Design the shaft that lets a desktop robot's head turn in its neck, with the head's wires inside. Heights from the desk, front at -y.
- Bearings: two, bore 25, width 4, undersides at 154.5 and 183. Inner rings are 27.4 outside. The upper one carries the head's weight.
- Head: underside at 189, with an oblong pilot 18 (fore and aft) x 9.4, 1.2 long, centred at y = 1.
- Drive collar: meets the lower end at 154. It has sockets for pegs of 6.8 diameter at x = -8.5 and 6 at x = 8.5, 2 long. M3 screws run through both pegs into the head and clamp all three.
- Wires: four, with a plug of 12.4 x 5 mm.
- Loads: 20 N sideways at height 234, which puts 54 N on the upper bearing, and a 1 N m twist between head and collar.
- 50 a year.

Two screws already clamp head and collar through it, so the spindle only has to be round, stiff and hollow. PETG does that. It is printed upright with the flange on the bed, so that both journals come clean.

The flange is 27 mm across: it stands on the upper inner ring (27.4) and can't touch the outer one. The journals measure 25.08 mm over eight ribs, 0.25 mm high. The ribs crush as the bearings go on, which takes up the scatter of a print. Between the bearings the shaft is relieved by 0.3 mm a side.

The bore is 18.4 x 9.8 mm all the way down. It takes the head's pilot with 0.2 mm of play and passes the plug easily. As it lies 1 mm off centre, the head fits one way only. The pegs carry the twist at the collar. At the head the screws' clamping carries it by friction, which takes about 300 N in each screw at a friction of 0.2. Should that slip, the screws meet their 3.4 mm holes after 1.3° and take 59 N each; the pilot would bear only after 2.7°, so it places the head but carries no twist.

The part in build123d (millimetres):

```python
"""Spindle."""

from build123d import *

RUN = 0.3
PUSH = 0.2
GLUE = 0.1
M3_CLEAR = 3.4
BEARING_BORE = 25
BEARING_W = 4
CRUSH_RIBS, CRUSH_W, CRUSH_H, CRUSH = 8, 1.5, 0.25, 0.08  # the bearings sit on low ribs, which give as far as a print's size scatters
JOURNAL_D = BEARING_BORE + CRUSH
UPPER_BEARING_Z, SPINDLE_Z, SPINDLE_FLANGE_D, END_PLAY = 183, 154, 27, 0.5
LOWER_BEARING_Z = SPINDLE_Z + END_PLAY
WIRE_SLOT = (15, 6.4)
WIRE_SLOT_Y = 1
PILOT_WALL = 1.5
PEGS, PEG_H = [((-8.5, 0), 6.8), ((8.5, 0), 6)], 2  # unlike, so that the collar fits one way
HEAD_H = 45
HEAD_Z = 211.5
HEAD_BOTTOM = HEAD_Z - HEAD_H / 2
UP = (Align.CENTER, Align.CENTER, Align.MIN)


def level(z):
    return Plane.XY.offset(z)


def turned(profile):
    """A solid of revolution about Z from (radius, height) corners."""
    with BuildPart() as part:
        with BuildSketch(Plane.XZ):
            Polygon(*profile, align=None)
        revolve(axis=Axis.Z)
    return part.part


def wire_slot(grow=0):
    """The way for the head's wires and their 4-way plug."""
    with BuildSketch() as outline:
        with Locations((0, WIRE_SLOT_Y)):
            SlotOverall(WIRE_SLOT[0] + 2 * grow, WIRE_SLOT[1] + 2 * grow, rotation=90)
    return outline.sketch


def flutes(inner_r):
    """What is cut from a bearing's seat to leave its ribs."""
    with BuildSketch() as outline:
        Circle(inner_r + CRUSH_H + GLUE)
        Circle(inner_r, mode=Mode.SUBTRACT)
        with PolarLocations(inner_r, CRUSH_RIBS, 180 / CRUSH_RIBS):
            Rectangle(CRUSH_W, CRUSH_W, mode=Mode.SUBTRACT)
    return outline.sketch


journal, flange, shoulder = JOURNAL_D / 2, SPINDLE_FLANGE_D / 2, UPPER_BEARING_Z + BEARING_W
with BuildPart() as spindle:
    # A journal for each 6705 bearing, relieved between them; the flange stands on the upper inner ring
    add(turned([(0, SPINDLE_Z), (journal - RUN, SPINDLE_Z), (journal, SPINDLE_Z + RUN), (journal, LOWER_BEARING_Z + BEARING_W + 1), (journal - RUN, LOWER_BEARING_Z + BEARING_W + 2),
                (journal - RUN, UPPER_BEARING_Z - 2), (journal, UPPER_BEARING_Z - 1), (journal, shoulder), (flange, shoulder), (flange, HEAD_BOTTOM), (0, HEAD_BOTTOM)]))
    extrude(level(SPINDLE_Z) * flutes(journal - CRUSH_H), shoulder - SPINDLE_Z, mode=Mode.SUBTRACT)
    # Its bore takes the head's pilot
    extrude(level(SPINDLE_Z) * wire_slot(PILOT_WALL + PUSH), HEAD_BOTTOM - SPINDLE_Z, mode=Mode.SUBTRACT)
    chamfer(spindle.faces().sort_by(Axis.Z)[-1].inner_wires()[0].edges(), RUN)
    # Two pegs for the collar; the screws pass through them into the head
    for (x, y), d in PEGS:
        with Locations((x, y, SPINDLE_Z - PEG_H)):
            add(turned([(0, 0), (d / 2 - RUN, 0), (d / 2, RUN), (d / 2, PEG_H), (0, PEG_H)]))
            Cylinder(M3_CLEAR / 2, HEAD_BOTTOM - SPINDLE_Z + PEG_H, align=UP, mode=Mode.SUBTRACT)

result = spindle.part
```
